- At the tip of a lifting arm, a tool carrier tilts on two short pins, one on each side. This part holds one pin rigidly in the arm.
- Datum: the outer face of the arm's side plate, on the tilt axis.
- The plate is 5 mm thick and ends in a 30 mm radius about that axis. The part stays in it for good.
- The pin has a 25 mm spigot, 26.5 mm long, behind a 30 mm shoulder. The shoulder seats on the part's outer face, together with a 42 mm shim washer.
- From inside the arm, an M8 screw and a 42 mm cap draw the pin tight.
- Load: 5 kN across the pin, 16.5 mm outside the datum.
- Both pins of an arm must lie on one line.
- Twenty a year.

A 5 mm plate can't hold an overhung pin, so the spigot needs a longer seat. Of a 27 mm length, the chamfers and the slightly shorter spigot leave about 25 mm to bear. About the middle of this seat the load makes 5 kN × 30 mm = 150 N·m. In the 25 mm bore, tilting and direct load together press the edge with about 66 MPa, which S355 bears easily.

The length is also 0.5 mm more than the spigot. The cap therefore bears on the boss and pulls the shoulder home, instead of bottoming on the pin.

The outside is 44 mm, which seats the 42 mm cap and shim fully and leaves 8 mm of side plate around the weld. It is a plain ring, turned from bar, with 0.8 mm chamfers that lead the pin in. Welding moves the bores, so each ring is first turned with a 24 mm bore, and the two are bored and reamed in line to the drawn 25 mm afterwards.

The part in build123d (millimetres):

```python
"""Tip boss."""

from math import radians, sin, tan
from build123d import *

LEAD = 0.8  # lead-in chamfer
TIP_BOSS, TIP_PIN = (44, 27), 25


def outline(*points):
    """A face through the corners (u, v) or (u, v, radius)."""
    edges, ends = [], []
    for before, here, after in zip(points[-1:] + points[:-1], points, points[1:] + points[:1]):
        p = Vector(*here[:2])
        if len(here) > 2 and here[2]:
            a, b = (Vector(*before[:2]) - p).normalized(), (Vector(*after[:2]) - p).normalized()
            half = radians(a.get_angle(b)) / 2
            ends.append((p + a * here[2] / tan(half), p + b * here[2] / tan(half)))
            edges.append(Edge.make_three_point_arc(ends[-1][0], p + (a + b).normalized() * here[2] * (1 / sin(half) - 1), ends[-1][1]))
        else:
            ends.append((p, p))
    edges += [Edge.make_line(a[1], b[0]) for a, b in zip(ends, ends[1:] + ends[:1]) if (a[1] - b[0]).length > 1e-6]
    face = Face(Wire(edges))
    return face if face.normal_at().Z > 0 else -face


def turned(*points):
    """The half section of a round piece, upright in XZ, through (diameter, z) or (diameter, z, chamfer)."""
    line = []
    for before, here, after in zip(points[-1:] + points[:-1], points, points[1:] + points[:1]):
        p = Vector(here[0] / 2, here[1])
        line += [p + (Vector(q[0] / 2, q[1]) - p).normalized() * here[2] for q in (before, after)] if len(here) > 2 else [p]
    return Plane.XZ * outline(*[(p.X, p.Y) for p in line])


d = TIP_BOSS[0]
bore = TIP_PIN
length = TIP_BOSS[1]

with BuildPart() as p:
    revolve(turned((bore, 0, LEAD), (d, 0, LEAD), (d, length, LEAD), (bore, length, LEAD)), Axis.Z)

result = p.part
```
